The floor ties two columns together and carries the upright beam on which a robot's head runs. Datum: the columns' top faces z = 0, machine centre x = y = 0, x to the rear.

- Columns: 15 mm thick, at y = ±349.5. M8 threads at x = -28 and 42, 6 mm dowels at x = -11.
- Beam: 12 mm thick at x = -45, standing on the floor. M5 threads at y = ±60 and ±180, 6 mm dowels at y = ±240.
- End plates: inner faces y = ±368.5, with M5 screws at x = -43 and 66.
- Rear casing: inner face x = 78.5, M4 screws at y = ±124 and ±351.
- Leads rise outside both columns, between x = -26 and 53. Two 6 mm tubes pass at x = -12, y = 298 and 317.

Beam and head weigh about 15 kg. The bit's push twists the bridge with 11 N m. We build 200 a year.

The floor sets the beam square to the columns, so its holes matter more than its outline. It is 6061-T6 plate, skimmed on both faces, 129.5 x 737 mm and 12 mm thick. That thickness takes M5 threads in its ends with 3.5 mm of wall either side.

Dowels locate the columns. For the beam, one dowel has a round hole and the other a slot 9 mm long, so a small error in their 480 mm spacing cannot jam it. Column screws pass 9 mm holes and beam screws 5.5 mm holes.

Each end has a notch 88 mm wide, cut back 11.5 mm to the column's outer face, for the leads. A 44 x 14 mm slot passes both tubes. A 12 mm plate alone is soft in twist; it relies on the beam and casing screwed to it.

CAD program (FreeCAD, mm):

```python
"""Bridge floor."""

import FreeCAD as App
import Part
from FreeCAD import Vector


def pm(half, middle=0):
    return (middle - half, middle + half)


def grid(us, vs):
    return [(u, v) for u in us for v in vs]


def row(middle, pitch, count):
    return [middle + pitch * (k - (count - 1) / 2) for k in range(count)]


PITCH = {3: 0.5, 4: 0.7, 5: 0.8, 6: 1.0, 8: 1.25}
CLEAR = {3: 3.4, 4: 4.5, 5: 5.5, 6: 6.6, 8: 9.0}
COVER_TAP = 9  # thread under a cover screw
T = 1.5  # all covers
CORNER_R = 5.5  # inside corners of milled outlines and pockets
LEAD_IN = 0.5  # chamfer at the mouth of a bore that fits
DOWEL = (6, 20)
SLIP = 0.02
COLUMN_IN = 342
COLUMN_T = 15
COLUMN_TOP = 551
COLUMN_Y = COLUMN_IN + COLUMN_T / 2
COLUMN_HEAD_SCREWS = (-28, 42)
COLUMN_DOWELS = (0, -11)
BRIDGE_HALF = 382
BRIDGE_REAR = 80
SPAN_T = 12  # floor, beam and end plates
FLOOR_Z = COLUMN_TOP + SPAN_T / 2
SPAN_HALF = BRIDGE_HALF - T - SPAN_T
BEAM_FACE = -51
BEAM_X = BEAM_FACE + SPAN_T / 2
BEAM_SCREWS_Y = row(0, 120, 4)
CASING_SCREWS_Y = (-351, -124, 124, 351)
BEAM_DOWELS, DOWEL_SLOT = grid([BEAM_X], pm(240)), 9  # the far one stands in a slot of the floor
FLOOR_NOTCH, TUBE_SLOT = (11, 88), (-12, 312, 44, 14)  # x, width; x, y, length, width
END_PLATE_SCREWS = [(BEAM_X, 594), (BEAM_X, 650), (-43, FLOOR_Z), (66, FLOOR_Z)]


def on(way, level, points):
    """Places on the face that looks toward way at that level, each with the direction into the part; a point gives the other two of x, y, z."""
    k = "XYZ".index(way[1])
    into = [0, 0, 0]
    into[k] = -1 if way[0] == "+" else 1
    return [(Vector(*p[:k], level, *p[k:]), Vector(*into)) for p in points]


def toward(side, axis):
    return ("+" if side > 0 else "-") + axis


def drill(shape, places, d, depth):
    return shape.cut([Part.makeCylinder(d / 2, depth, p, into) for p, into in places])


def tap(shape, places, m, depth):
    """A blind thread at its major diameter, with the tap drill's run-out under it."""
    shape = drill(shape, places, m - PITCH[m], depth + 2 * PITCH[m])
    return drill(shape, places, m, depth)


def seat(shape, places, d, depth):
    """A bore that fits, with its lead-in."""
    shape = drill(shape, places, d, depth)
    return shape.cut([Part.makeCone(d / 2 + LEAD_IN, d / 2, LEAD_IN, p, into) for p, into in places])


def window(shape, points, size_x, size_y, radius=CORNER_R):
    """An opening through the floor with round corners."""
    tools = []
    for x, y in points:
        box = Part.makeBox(size_x, size_y, SPAN_T, Vector(x - size_x / 2, y - size_y / 2, 0))
        upright = [e for e in box.Edges if e.BoundBox.ZLength > SPAN_T / 2]
        tools.append(box.makeFillet(radius, upright))
    return shape.cut(tools)


def slot(shape, x, y, length, width):
    """A slot through the floor, along y, with round ends."""
    r = width / 2
    low, high = pm(length / 2 - r, y)
    a, b = Vector(x + r, low, 0), Vector(x + r, high, 0)
    c, d = Vector(x - r, high, 0), Vector(x - r, low, 0)
    outline = Part.Wire([
        Part.LineSegment(a, b).toShape(),
        Part.Arc(b, Vector(x, high + r, 0), c).toShape(),
        Part.LineSegment(c, d).toShape(),
        Part.Arc(d, Vector(x, low - r, 0), a).toShape(),
    ])
    return shape.cut(Part.Face(outline).extrude(Vector(0, 0, SPAN_T)))


floor = Part.makeBox(BRIDGE_REAR - T - BEAM_FACE, 2 * SPAN_HALF, SPAN_T, Vector(BEAM_FACE, -SPAN_HALF, 0))
floor = window(floor, grid(FLOOR_NOTCH[:1], pm(SPAN_HALF)), FLOOR_NOTCH[1], 2 * (SPAN_HALF - COLUMN_IN - COLUMN_T))
floor = window(floor, [TUBE_SLOT[:2]], TUBE_SLOT[3], TUBE_SLOT[2])
floor = drill(floor, on("+Z", SPAN_T, grid(COLUMN_HEAD_SCREWS, pm(COLUMN_Y))), CLEAR[8], SPAN_T)
floor = seat(floor, on("-Z", 0, grid(COLUMN_DOWELS[1:], pm(COLUMN_Y))) + on("+Z", SPAN_T, BEAM_DOWELS[:1]), DOWEL[0] + SLIP, SPAN_T)
floor = slot(floor, *BEAM_DOWELS[1], DOWEL_SLOT, DOWEL[0] + SLIP)
floor = drill(floor, on("+Z", SPAN_T, grid([BEAM_X], BEAM_SCREWS_Y)), CLEAR[5], SPAN_T)
floor = tap(floor, on("+X", BRIDGE_REAR - T, grid(CASING_SCREWS_Y, [SPAN_T / 2])), 4, COVER_TAP)
for side in (-1, 1):
    floor = tap(floor, on(toward(side, "Y"), side * SPAN_HALF, [(x, SPAN_T / 2) for x, z in END_PLATE_SCREWS[2:]]), 5, 11.5)

result = floor.removeSplitter()
Part.show(result)
```
